Two crank plates, one on each side of a fixed boss, lift a mower's deck. They must turn together on the boss without pinching it, and the part between them is yours.

- Boss: two plastic bushes of 14 mm bore, each 12 mm long. The outer faces of their flanges are 41.6 mm apart. Welding errors call for about 0.7 mm of play at each end.
- Cranks: 10.2 mm holes for an M10 bolt, which clamps them to this part with up to 12 kN.
- Load: 1.6 kN across the pivot if the deck jams.
- Motion: slow swings of 60 degrees, a few dozen a day, in wet grass and dust.

Quantity: 800 a year.

A sleeve longer than the bushes takes the bolt's clamping force, so the cranks lock to it and the whole set turns freely in the boss. Its length is 41.6 + 2 × 0.7 = 43 mm.

Outside it measures 13.94 mm, which leaves 0.06 mm in the bushes. The jammed deck presses them with 1,600 N / (2 × 14 × 12 mm) = 4.8 MPa on average, light for plastic at this speed. The bore is 10.2 mm, like the cranks' holes.

The ends are the tightest spot. Within their 0.3 mm chamfers each face has 58 mm², so 12 kN presses it with 207 MPa. Cold-drawn free-cutting steel bears that.

It is a plain turned part: bar stock, bored, chamfered and parted off. Free-cutting steel suits 800 a year on a lathe, and zinc plating keeps rust from roughening the surface that runs in the plastic.

CAD program (build123d, mm):

```python
"""Pivot sleeve."""

from build123d import *

CRANK_T = 6
INNER_CRANK_Y, OUTER_CRANK_Y = 270, 319
SLEEVE_D = 14
SLEEVE_PLAY = 0.06
SLEEVE_BORE = 10.2
SLEEVE_L = OUTER_CRANK_Y - INNER_CRANK_Y - CRANK_T


def sleeve_profile(outside, bore, length, edge=0.5):
    r, b, z = outside / 2, bore / 2, length / 2
    return [(b, -z), (r - edge, -z), (r, edge - z), (r, z - edge), (r - edge, z), (b, z)]


points = sleeve_profile(SLEEVE_D - SLEEVE_PLAY, SLEEVE_BORE, SLEEVE_L, 0.3)

with BuildPart() as body:
    with BuildSketch(Plane.XZ) as section:
        Polygon(*[point[:2] for point in points], align=None)
        for r, z, blend in [point for point in points if len(point) == 3]:
            fillet(section.vertices().sort_by_distance((r, z, 0))[0], blend)
    revolve(axis=Axis.Z)

result = body.part
```
